Where a rover's leg joins its side beam, the beam is a thin tube that would cave in under the leg's clamping. Design the piece that fills it there. Twenty a year.

The tube is 30 x 35 mm outside with 1.5 mm walls, and its raw bore varies a little. From the rocker pivot, x along the beam and z up, three 7 mm pins cross leg, tube and this piece at (128.3, 3.0), (141.0, -9.7) and (115.6, -9.7). The tube's end is cut at 45° along x + z = 144 mm. The piece goes in from that end.

Four motor wires, each 1.5 mm thick, must pass above it inside the tube.

In the beam's plane the knee carries 82 N from a bogie pivot 100 mm further out. Across the beam, a push on a wheel rocks the leg with 26 N·m.

The clamped walls need solid metal between them, and the pins need a long bearing. A milled block of 6061-T6 does both.

Its outline follows the pins: a right triangle with 18 mm legs, grown by 5 mm all round. That leaves 1.5 mm of metal outside each 7 mm hole. In the beam it tops out 8 mm above the centreline, so 8 mm of the bore stays free for the wires.

The block is 26.6 mm wide in a 27 mm bore. The 0.4 mm lets it enter a rough tube, and epoxy fills the gap so that the walls bear on something solid.

In the beam's plane, 82 N at 100 mm is 8.2 N·m. Shared over the pattern, that puts about 280 N on the worst pin, or 280/(7 × 26.6) = 1.5 MPa in the block.

Across the beam, the 26 N·m tilts the pins in their holes, and this weighs more. A third of it on each pin, 8.7 N·m, presses up to 6 × 8700/(7 × 26.6²) = 10.5 MPa on the ends of its hole. Both together make 12 MPa, and 6061-T6 yields at about 240 MPa.

The holes are finished by reaming through leg, tube and block together, so all three pins share the load.

The part in CadQuery (millimetres):

```python
"""Knee block. Fills the end of a rocker beam. Three link pins key both flanges of the leg to it, so the knee does not rest on friction.
The origin is the middle of the upper pin; x runs up at 45° toward the rocker pivot, y up at 45° away from it, z across the beam"""

import cadquery as cq

TUBE_WALL = 1.5
BEAM_W = 30
KNEE_PITCH = 18
KNEE_PATTERN = [(0, 0), (-KNEE_PITCH, 0), (0, -KNEE_PITCH)]
KNEE_W, KNEE_R = BEAM_W - 2 * TUBE_WALL - 0.4, 5  # clears the scatter of the raw tube's bore; epoxy fills the gap, so the walls are clamped on solid
PIN_D = 7


def knee_outline():
    return cq.Workplane("XY").polyline(KNEE_PATTERN).close().offset2D(KNEE_R)


block = (
    knee_outline()
    .pushPoints(KNEE_PATTERN)
    .circle(PIN_D / 2)
    .extrude(KNEE_W / 2, both=True)
)

result = block
```
